A wheel motor's fixed axle reacts up to 75 N m through two flats, and an 8 mm steel wheel plate with a matching slot can bear that only just. This piece sits against the plate's inner face and shares the torque. From the axle's centre: the axle is 20 mm in diameter and 15 mm across the flats, which face fore and aft; an M5 thread in the plate lies 22 mm aft and 15 mm up. An M20 nut, 30 mm across flats and tightened to 120 N m, bears on the piece. A 13 mm plug on the motor's lead must pass through it first. The deck lies 20 mm below the centre, and a rubber seam strip on it, straight under the axle, stands 1.5 mm higher. It sees field damp. Each rover has two driven wheels and 60 rovers are built a year, so 120 are needed.

To take half of the torque, the piece should be as stiff as the plate: the same 8 mm of S355 and the same slot. Each flat is 13.2 mm long, so 37.5 N m makes a couple of 37.5 / 0.0088 = 4.3 kN, and the pressure peaks near 160 MPa.

The outline is laser-cut, but the slot is milled, because both flats must bear over their whole depth. It is 15.1 mm wide, and its corners are relieved so that no radius holds the axle off. The 13 mm plug passes.

The body's radius is 17.5 mm. That backs the nut out to its corners at 17.3 and clears the deck by 2.5 and its seam strip by 1. An ear of 7.5 mm radius carries the M5 screw, 26.6 mm from the centre. If the nut's grip slipped, the screw would see 37.5 / 0.0266 = 1.4 kN. Zinc plating follows the machining.

CAD program (build123d, mm):

```python
"""Torque washer. Its slot is the plate's, so that the two bear together; the axle nut, at 120 N m, clamps both."""

from math import acos, atan2, cos, hypot, sin
from build123d import *

STEEL = 8  # thickness of the wheel plate and of this piece
CLEAR = {3: 3.4, 4: 4.5, 5: 5.5, 6: 6.6, 8: 9}  # ISO 273 clearance holes
AXLE_D = 20
AXLE_FLATS = 15
SLOT_D, SLOT_W = AXLE_D + 0.5, AXLE_FLATS + 0.1
SLOT_R, SLOT_CORNERS = 2.2, (11.8, 16.2)  # relieved, so that the whole of each flat bears: 320 MPa at 75 N m in the plate alone
EAR, TORQUE_R = (22, 15), 17.5  # the torque washer's screw, from the axle, and its radius


def outline(points):
    """A polygon; a third number rounds that corner."""
    corners = [p[:2] for p in points]
    if sum(a[0] * b[1] - a[1] * b[0] for a, b in zip(corners, corners[1:] + corners[:1])) < 0:
        corners.reverse()
    with BuildSketch() as shape:
        Polygon(*corners, align=None)
        for x, y, radius in (p for p in points if len(p) > 2):
            fillet(shape.vertices().sort_by_distance((x, y, 0))[0], radius)
    return shape.sketch


def axle_slot(play=0):
    """Takes the M20 motor axle and its flats, 15 across, and lets the motor's plug through."""
    with BuildSketch() as slot:
        Circle(SLOT_D / 2 + play)
        Rectangle(SLOT_W + 2 * play, 2 * SLOT_D, mode=Mode.INTERSECT)
        with GridLocations(*SLOT_CORNERS, 2, 2):
            Circle(SLOT_R + play)
    return slot.sketch


def belted(a, ra, b, rb):
    """The four points where two common tangents touch two circles."""
    base, spread = atan2(b[1] - a[1], b[0] - a[0]), acos((ra - rb) / hypot(b[0] - a[0], b[1] - a[1]))
    return [(c[0] + r * cos(base + way * spread), c[1] + r * sin(base + way * spread)) for c, r, way in ((a, ra, -1), (b, rb, -1), (b, rb, 1), (a, ra, 1))]


with BuildPart() as part:
    with BuildSketch():
        Circle(TORQUE_R)
        with Locations(EAR):
            Circle(7.5)
        add(outline(belted((0, 0), TORQUE_R, EAR, 7.5)))
        add(axle_slot(), mode=Mode.SUBTRACT)
        with Locations(EAR):
            Circle(CLEAR[5] / 2, mode=Mode.SUBTRACT)
    extrude(amount=STEEL)

result = part.part
```
